This plate closes the centre of a small quadcopter frame: it lies on four diagonal arms and carries the electronics and a push-on hood. From its centre, four M3 bolts come up on a 30.5 mm square into knurled press nuts with a shank 1.9 mm long, 4.5 mm over its knurl for a 4.2 mm seat, and a 6 mm flange on top; four M2 screws stand as posts 18 mm out at front, right, rear and left; M2 board screws pass on a 20 mm square; and a 15 mm battery strap passes through 13.2 mm ahead of and behind the centre. A thumb presses the hood home with 50 N, which the front and rear posts may have to take alone, and 500 plates are needed a year.

With 500 a year and only flat features, I drill and rout it from phenolic laminate in one set-up. The sheet is 2 mm thick, so the nuts' 1.9 mm shanks stay just inside it and don't hold the plate off the arms. Stock sheet can run thin by more than that 0.1 mm, so I gauge it and take none under 1.9 mm.

Each corner is rounded at 3.5 mm about its bolt, which carries the 6 mm flange and leaves 1.4 mm round the 4.2 mm seat. The sides between are hollow, 32 mm across at the waist.

The posts stand outside that waist, so each gets an ear of 2.3 mm radius. The strap slots, 17 x 1.5 mm, leave strips only 2.3 mm wide beside the front and rear ears. The ears therefore flare 15 degrees a side and blend in at 2 mm. I estimate 18 MPa of twist there under the thumb, still to be tested. Screw holes are 2.2 mm with a 0.3 mm lead-in underneath, where the screws enter.

The part in CadQuery (millimetres):

```python
"""Top plate."""

import math
import cadquery as cq

plate_thick = 2
bolt_pattern = 30.5  # standard 30.5 x 30.5 M3 pattern; a stack on it needs longer bolts, and the posts taken out
mini_pattern = 20  # standard 20 x 20 M2 stack
post_pattern = 25.5  # standard 25.5 x 25.5 M2 all-in-one board, turned 45 degrees
m2_hole = 2.2
lead_in = 0.3  # on the side that a screw enters
post_angles = (270, 0, 90, 180)  # front, right, rear, left
post_radius = post_pattern / math.sqrt(2)
corner_radius = 3.5
plate_waist = 32
ear_radius = 2.3
ear_flare = 15  # degrees a side
ear_blend = 2
strap_slot = (17, 1.5)  # for a 15 mm battery strap
strap_offset = 13.2
press_shank_d = 4.2


def polar(radius, angle):
    a = math.radians(angle)
    return cq.Vector(radius * math.cos(a), radius * math.sin(a), 0)


def plate_outline():
    """Four round corners over the arms, joined by hollow sides."""
    c, waist = bolt_pattern / 2, plate_waist / 2
    side_radius = (c**2 + (waist - c) ** 2 - corner_radius**2) / (2 * (corner_radius - waist + c))
    corner = cq.Vector(c, c, 0)
    touch = corner + (cq.Vector(waist + side_radius, 0, 0) - corner).normalized() * corner_radius
    touch_radius = touch.Length
    touch_angle = math.degrees(math.atan2(touch.y, touch.x))
    start = polar(touch_radius, post_angles[0] - touch_angle)
    outline = cq.Workplane("XY").moveTo(start.x, start.y)
    for angle in post_angles:
        outline = outline.threePointArc(
            polar(waist, angle), polar(touch_radius, angle + touch_angle)
        ).threePointArc(
            polar(corner.Length + corner_radius, angle + 45), polar(touch_radius, angle + 90 - touch_angle)
        )
    return outline.close()


on_flank = cq.Vector(post_radius, 0, 0) + polar(ear_radius, 90 - ear_flare)
root = on_flank + polar(2 * ear_radius, 180 - ear_flare)
ear = (
    cq.Workplane("XY")
    .moveTo(on_flank.x, on_flank.y)
    .lineTo(root.x, root.y)
    .lineTo(root.x, -root.y)
    .lineTo(on_flank.x, -on_flank.y)
    .threePointArc((post_radius + ear_radius, 0), (on_flank.x, on_flank.y))
    .close()
    .extrude(plate_thick)
)

plate = plate_outline().extrude(plate_thick)
for angle in post_angles:
    plate = plate.union(ear.rotate((0, 0, 0), (0, 0, 1), angle))

# the ear roots are the only upright edges inside the post circle
plate = (
    plate.edges("|Z")
    .filter(lambda e: math.hypot(e.Center().x, e.Center().y) < post_radius)
    .fillet(ear_blend)
)

plate = (
    plate.faces(">Z")
    .workplane(origin=(0, 0, 0))
    .pushPoints([(0, -strap_offset), (0, strap_offset)])
    .slot2D(*strap_slot)
    .cutThruAll()
    .faces(">Z")
    .workplane(origin=(0, 0, 0))
    .rarray(bolt_pattern, bolt_pattern, 2, 2)
    .hole(press_shank_d)
)

# Through holes, entered from below
plate = (
    plate.faces("<Z")
    .workplane(origin=(0, 0, 0))
    .rarray(mini_pattern, mini_pattern, 2, 2)
    .cskHole(m2_hole, m2_hole + 2 * lead_in, 90)
    .faces("<Z")
    .workplane(origin=(0, 0, 0))
    .polarArray(post_radius, 0, 360, 4)
    .cskHole(m2_hole, m2_hole + 2 * lead_in, 90)
)

result = plate
```
